Two joints of a robot arm each hang in a fork with a gear on one side, and on the other side need a pivot through which up to five cable bundles, 6 and 7 mm thick, pass and twist. Take the cheek's outer seat as datum: the cheek is 9 mm thick round a 59 mm bore and has four M4 threads on a 68 mm circle, and the inner link holds a 45 x 58 x 7 ball bearing from 12 to 19 mm deep. The bearing sees 500 N across the axis at worst, the gear alone must fix the link along the axis, and the pivot has to go in from outside; 80 are needed a year.

The cables want a wide hole through the 45 mm bearing. A 38 mm bore leaves a journal wall of 3.5 mm. With 500 N at the bearing's middle, 6.5 mm beyond the cheek, bending there is about 0.7 MPa, so the wall could hardly be too thin for strength. Both mouths are chamfered 1 mm, because the bundles rub there as they twist.

A 58.96 mm pilot centres the piece in the cheek's bore. It is 10 mm long, so it ends 1 mm past the cheek and 2 mm short of the bearing. A flange 76 mm across and 4 mm thick takes four M4 screws from outside.

The journal is 44.98 mm, a sliding fit. Its shoulder stops 0.3 mm short of the bearing's inner ring, so the pivot never pushes the link against the gear.

I turn it from C45 bar, drill it and grind the journal. Blackening protects it without adding thickness.

The part in build123d (millimetres):

```python
"""Large trunnion. The hollow pin on a fork's cable side, with both mouths chamfered for the bundles. z = 0 lies on the cheek's seat."""

import math
from types import SimpleNamespace as Sizes
from build123d import *

LARGE_FORK = Sizes(link=48, inner=50, seat=60, bearing=(45, 58, 7), flange=(76, 4), bolts=(4, 68, 4), way=38)
PRESS = 0.02
WAY = {"x": Vector(1, 0, 0), "y": Vector(0, 1, 0), "z": Vector(0, 0, 1)}
CLEAR = {2.5: 2.9, 3: 3.4, 4: 4.5, 5: 5.5, 6: 6.6, 8: 9, 10: 11}
CUT = Mode.SUBTRACT
CENTRE = [(0, 0)]


def on(axis, level):
    """The sketch plane across an axis. Its coordinates are (y, z), (x, z) or (x, y)."""
    return {"x": Plane.YZ.offset(level), "y": Plane.XZ.offset(-level), "z": Plane.XY.offset(level)}[axis]


def polar(radius, angle, at=(0, 0)):
    return at[0] + radius * math.cos(math.radians(angle)), at[1] + radius * math.sin(math.radians(angle))


def bolt_circle(d, count, at=(0, 0), start=None):
    return [polar(d / 2, (180 / count if start is None else start) + k * 360 / count, at) for k in range(count)]


def disc(d, at=(0, 0)):
    return Face(Wire.make_circle(d / 2, Plane((*at, 0))))


def polygon(*corners):
    """A closed outline; a corner's third number is its radius."""
    face = Face(Wire.make_polygon([c[:2] for c in corners]))
    for u, v, r in (c for c in corners if len(c) > 2 and c[2]):
        face = face.fillet_2d(r, [min(face.vertices(), key=lambda p: math.hypot(p.X - u, p.Y - v))])
    return face


def pad(sketch, a, b, axis="z", mode=Mode.ADD):
    """Extrudes one sketch, or a list of them, from level a to level b."""
    faces = [on(axis, a) * f for s in (sketch if isinstance(sketch, list) else [sketch]) for f in s.faces()]
    extrude(faces, amount=abs(b - a), dir=WAY[axis] * (b - a), mode=mode)


def rod(d, a, b, axis="z", spots=CENTRE, mode=Mode.ADD):
    pad([disc(d, s) for s in spots], a, b, axis, mode)


def bore(d, a, b, axis="z", spots=CENTRE):
    rod(d, a, b, axis, spots, CUT)


def turned(*profile, axis="z", mode=Mode.ADD):
    """Revolves a half section given as (diameter, level); a third number rounds that corner."""
    across = Vector(0, 1, 0) if axis == "x" else Vector(1, 0, 0)
    section = Plane((0, 0, 0), across, across.cross(WAY[axis])) * polygon(*((p[0] / 2, *p[1:]) for p in profile))
    revolve(section, Axis((0, 0, 0), WAY[axis]), mode=mode)


def spots_of(bolts, at=(0, 0)):
    return bolt_circle(bolts[1], bolts[2], at, *bolts[3:])


def trunnion_section(f, stock=0):
    """The bearing floats on the journal, 0.3 off the shoulder, so that only the gear locates the link along the axis."""
    (d, outer, width), wall, nose = f.bearing, f.seat - f.inner, f.seat - f.link
    journal = d - PRESS + stock
    return [(f.way + 2, f.flange[1]), (f.flange[0], f.flange[1]), (f.flange[0], 0), (outer + 0.96, 0), (outer + 0.96, 0.5 - wall),
            (outer - 0.04, -wall), (d + 3, -wall), (d + 3, 0.3 - nose), (journal, 0.3 - nose), (journal, 0.5 - nose - width),
            (d - 1, -nose - width), (f.way + 2, -nose - width), (f.way, 1 - nose - width), (f.way, f.flange[1] - 1)]


f = LARGE_FORK

with BuildPart() as p:
    turned(*trunnion_section(f))
    bore(CLEAR[f.bolts[0]], 0, f.flange[1], spots=spots_of(f.bolts))

result = p.part
```
